Two upright pegs guide the lid of a gel tank, and before it a comb frame, straight down onto the tank. We need 800 a year.

Take the top of the tank's end block as datum. The block has a seat 6.1 mm across and 5 mm deep. Below the seat, an M4 thread runs down to 17.5 mm. Lid and frame slide on the peg through 6.6 mm holes. In storage the lid's upper face is 26 mm above the datum, and the peg must still stand at least 10 mm proud of it. When the lid is shut, its upper face is at 12 mm; the user then pushes down on the peg with a thumb, about 8 N, while pulling the lid up.

A crooked lid can push 10 N sideways at the tip. Splashes of buffer, detergent and dilute bleach are normal.

Acetal slides well on the lid without lubricant and stands the buffer, and splashes of dilute bleach if they are rinsed off. It takes no cement, so the peg screws in. It is turned from ground 6 mm rod, which leaves 0.3 mm of play all round in the 6.6 mm holes. Rod as extruded runs oversize and may not enter the 6.1 mm seat.

It stands 38 mm above the block, 12 mm proud of the stored lid. A 10 N push at the tip gives 380 N mm, or 18 MPa in the 6 mm section. The 3 mm neck above the thread would see 143 MPa if it carried this alone. The full diameter therefore continues 5 mm down into the seat, which takes the side load.

The M4 stud is 10 mm long, with a 1.5 mm relief under the shoulder so that the peg screws fully down. A 1.5 mm radius at the tip leads the holes on and is comfortable under a thumb.

The part in FreeCAD (millimetres):

```python
"""Peg, upright. z = 0 is its shoulder, on the floor of the seat, 5 mm below the top of the block."""

import FreeCAD as App
import Part
from FreeCAD import Vector

M4 = 4
M4_NECK = 3
M4_RELIEF = 1.5
STUD_L = 10
M4_STUD = [(M4_NECK / 2, -STUD_L), (M4 / 2, (M4 - M4_NECK) / 2 - STUD_L), (M4 / 2, -M4_RELIEF), (M4_NECK / 2, -M4_RELIEF), (M4_NECK / 2, 0)]
PEG_D, PEG_H, PEG_TIP = 6, 38, 1.5
PEG_SEAT = 5


def half_section(points):
    """A turned piece's section from (radius, z) points, closed along the axis."""
    outline = [(0, points[0][1]), *points, (0, points[-1][1]), (0, points[0][1])]
    return Part.Face(Part.makePolygon([Vector(r, 0, z) for r, z in outline]))


section = half_section(M4_STUD + [(PEG_D / 2, 0), (PEG_D / 2, PEG_SEAT + PEG_H)])
peg = section.revolve(Vector(0, 0, 0), Vector(0, 0, 1), 360)
tip = [e for e in peg.Edges if abs(e.CenterOfMass.z - (PEG_SEAT + PEG_H)) < 0.001]
peg = peg.makeFillet(PEG_TIP, tip)

result = peg
Part.show(result)
```
